Design the door that closes a patrol robot's floor and carries its battery, 5 kg with its tray and clamps, through jolts of 5 g (245 N). The floor's underside is 72 mm above the ground and has a 172 × 192 opening; from the opening's middle, M5 threads lie at (±97, ±55) and (±55, ±107), in nuts whose 10 mm flat heads stand 2 mm below the floor, and a 3 mm foam gasket has to be squeezed there to 2. The battery tray lies on the door with 5.5 mm holes at (±18, ±83); door and screw heads must stay 60 mm above the ground, hands will hold the edges, the shop's tumbler takes 300 mm, and 60 are built a year.

A flat plate does all of this, so it is laser-cut from 3 mm 5052 without a bend. It reaches 22 mm past the opening on every side, 216 × 236 in all, which gives the gasket a broad seat and still fits the tumbler. The corners are rounded at the same 22 mm.

Eight 5.5 mm holes match the floor's threads. The plate lands on the nut heads, which set the gasket's squeeze whatever the screws' torque.

Four flush M5 studs hold the tray, so nothing stands out below. Even if the end rows of screws carried alone and all 245 N pressed on the middle, 245 × 214/4 = 13.1 N m over the 216 mm width would be about 40 MPa, little for 5052. The plate's underside is 67 mm above the ground. Tumbling breaks the edges before powder coating.

CAD program (CadQuery, mm):

```python
"""Battery door."""

import cadquery as cq

SHEET = 3.04
CLEAR = {2.5: 2.9, 3: 3.4, 4: 4.5, 5: 5.5, 6: 6.6, 8: 9}
CLAMP_HOLES = (36, 166)
DOORWAY = (172, 192)
DOOR_RIM = 22
DOOR_PITCH = 110


def grid(length, width):
    return [(x * length / 2, y * width / 2) for x in (-1, 1) for y in (-1, 1)]


DOOR_SCREWS = grid(DOORWAY[0] + DOOR_RIM, DOOR_PITCH) + grid(DOOR_PITCH, DOORWAY[1] + DOOR_RIM)

door = (
    cq.Workplane("XY")
    .rect(*(size + 2 * DOOR_RIM for size in DOORWAY))
    .extrude(SHEET)
    .edges("|Z")
    .fillet(DOOR_RIM)
    .faces(">Z")
    .workplane(origin=(0, 0, SHEET))
    .pushPoints(DOOR_SCREWS)
    .hole(CLEAR[5])
    .faces(">Z")
    .workplane(origin=(0, 0, SHEET))
    .pushPoints(grid(*CLAMP_HOLES))  # for flush studs
    .hole(5)
)

result = door
```
